- Carries a small pusher propeller on a motor shaft. When a blade strikes the ground on landing, the propeller must tip off unbroken and go back on by hand.
- Datum: the motor's end face. The plain shaft, 3.175 mm across, stands out 10 mm.
- Propeller: hub 12 mm across and 8 mm thick, bore 5.5 mm. Two rubber bands, 1.8 mm thick, are stretched over its blade roots and need a hold on both sides of this piece, one outside the other.
- 12,000 rpm, torque up to 0.09 N m, thrust 7 N toward the motor.
- Grit and wet grass.
- 1,500 a year.

At 12,000 rpm the piece must run true, so I turn it from aluminium bar, with bore, face and spigot about one axis.

The body is 15 mm across and 6.5 mm long, wider than the propeller's hub, which it backs fully. The spigot is 5.4 mm across but only 2 mm long: enough to centre the propeller, short enough for a struck blade to tip it off.

One M3 hole is drilled and tapped straight through, across the 3.2 mm bore. Two opposed screws clamp the shaft. To pass 0.09 N m, each must press with about 190 N at a friction of 0.15, which is little for M3 in 5.9 mm of thread.

The same screws hold the bands. With M3 x 10, the heads stand 4.1 mm off the hub, room for two bands side by side. Edges are chamfered by 0.5 mm to spare the rubber.

The model, in build123d:

```python
"""Propeller hub."""

from functools import cache
from build123d import *

HUB_D = 15
HUB_H = 6.5
SPIGOT_D = 5.4
SPIGOT_H = 2
HUB_BORE = 3.2
HUB_CHAMFER = 0.5


def turned(profile, at=(0, 0, 0)):
    """A profile of (radius, height) turned about an upright axis."""
    with BuildPart() as body:
        with BuildSketch(Plane(at, (1, 0, 0), (0, -1, 0))):
            Polygon(*profile, align=None)
        revolve(axis=Axis(at, (0, 0, 1)))
    return body.part


def rod(d, start, end):
    way = Vector(end) - Vector(start)
    return Solid.make_cylinder(d / 2, way.length, Plane(start, z_dir=way))


@cache
def make_propeller_hub():
    """Two opposed M3 screws clamp it on the 1/8 inch shaft, and their heads are the pegs for the bands. The spigot is short, so that a struck blade tips off it.

    z = 0 is the hub's face toward the motor, 0.5 mm off the motor's end face; z runs away from the motor."""
    r, top, c = HUB_D / 2, HUB_H + SPIGOT_H, HUB_CHAMFER
    with BuildPart() as hub:
        add(turned([(HUB_BORE / 2, 0), (r - c, 0), (r, c), (r, HUB_H - c), (r - c, HUB_H), (SPIGOT_D / 2, HUB_H), (SPIGOT_D / 2, top - c), (SPIGOT_D / 2 - c, top), (HUB_BORE / 2, top)]))
        add(rod(3, (0, -HUB_D, HUB_H / 2), (0, HUB_D, HUB_H / 2)), mode=Mode.SUBTRACT)
    return hub.part


result = make_propeller_hub()
```
